Every road wheel and return roller of a tracked robot runs on one of these, held at its inner end only. The support is an aluminium plate 10 mm thick with a reamed 12 mm hole. From the plate's outer face, the wheel's middle lies 42 mm out. The wheel holds two 6001 bearings (12 mm bore, 8 mm wide), whose outer faces lie 28 mm either side of that middle. Hitting a kerb can put 2.65 kN on the wheel's middle, square to the axle. The bearings must not be squeezed sideways. Mud and water are usual, and a wheel must come off with hand tools. Volume: 480 a year.

The wheel hangs 42 mm out, so bending decides. With 2.65 kN shared by the bearings, the 12 mm seat sees 74 N m at its shoulder, which is 440 MPa. Hardened and tempered 420 stainless yields at 600 MPa and resists rust.

At the plate the moment is 111 N m, too much for a drilled 12 mm spigot alone. A 24 mm collar therefore seats on the plate, pulled tight by an M8 screw from behind. About 11 kN of preload keeps the collar shut only up to 41 N m (11 kN on 3.75 mm, for a 24 mm ring round a 12 mm hole), so a full kerb hit lifts one side of it. The aluminium then yields under the rim, the push lies some 10 mm from the axis, and the preload balances 110 N m. That leaves no margin. An A2-70 screw yields only at about 16 kN, so the axle stays on, but the dented plate costs preload. Nor can a torque wrench reach the screw afterwards, as its head faces the hull, 18 mm from the plate. So the A2-70 screw must give way to an M8 cap screw of class 10.9, zinc-flake coated and tightened to 20 kN; it yields at about 34 kN. The collar then stays shut up to 75 N m (20 kN on 3.75 mm). At 111 N m one side still lifts, but the rim presses on the plate with only some 150 MPa, and 6061-T6 yields at about 275 MPa, so nothing is dented. The screw's torque matters.

A 16 mm section sets the inner bearing's place. The axle ends 0.3 mm beyond the outer bearing, so the end washer clamps the axle and not the balls. Both seats are turned in one set-up to 11.98 mm, and the bearings slide on by hand.

The model, in CadQuery:

```python
"""Stub axle."""

import cadquery as cq

LEAD_IN = 0.5
PITCH = {2.5: 0.45, 3: 0.5, 4: 0.7, 5: 0.8, 6: 1, 8: 1.25, 12: 1.75}
TAP_DRILL = {2.5: 2.05, 3: 2.5, 4: 3.3, 5: 4.2, 6: 5, 8: 6.8}
BEARINGS = {"6001": (12, 28, 8, 17.1), "6004": (20, 42, 12, 27), "6704": (20, 27, 4, 22.4), "6806": (30, 42, 7, 34)}  # bore, outside, width, inner ring
TRACK_X = 160
WHEEL_SEAT = 20  # from the wheel's middle to each bearing
AXLE_COLLAR = (24, 5)  # across, thick: it takes the wheel's overhang into the frame
WHEEL_FLOAT = 0.3  # end play, so that no screw loads the balls
FRAME_X = 108
FRAME_T = 10
FRAME_FACE = FRAME_X + FRAME_T


def tap(screw, depth):
    """A blind thread; the tap drill goes three pitches further and ends in its point."""
    core, end = TAP_DRILL[screw], depth + 3 * PITCH[screw]
    return (
        cq.Workplane("XZ")
        .polyline([(0, 0), (screw / 2, 0), (screw / 2, -depth), (core / 2, -depth), (core / 2, -end), (0, -end - 0.3 * core)])
        .close()
        .revolve(360, (0, 0, 0), (0, 1, 0))
    )


AXLE_MIDDLE = TRACK_X - FRAME_FACE
BEARING_SPAN = WHEEL_SEAT + BEARINGS["6001"][2]


def make_stub_axle():
    d, near, far = BEARINGS["6001"][0] - 0.02, AXLE_MIDDLE - BEARING_SPAN, AXLE_MIDDLE + BEARING_SPAN + WHEEL_FLOAT
    piece = (
        cq.Workplane("XY")
        .circle(AXLE_COLLAR[0] / 2)
        .extrude(AXLE_COLLAR[1])
        .faces(">Z")
        .edges()
        .chamfer(LEAD_IN)
        .faces("<Z")
        .workplane()
        .circle(d / 2)
        .extrude(FRAME_T - 1)
        .faces(">Z")
        .workplane()
        .circle(16 / 2)
        .extrude(near - AXLE_COLLAR[1])
        .faces(">Z")
        .workplane()
        .circle(d / 2)
        .extrude(far - near)
        .faces("<Z or >Z")
        .edges()
        .chamfer(LEAD_IN)
    )
    thread = tap(8, 17)
    return (
        piece
        .cut(thread.rotate((0, 0, 0), (1, 0, 0), 180).translate((0, 0, 1 - FRAME_T)))
        .cut(thread.translate((0, 0, far)))
    )


result = make_stub_axle()
```
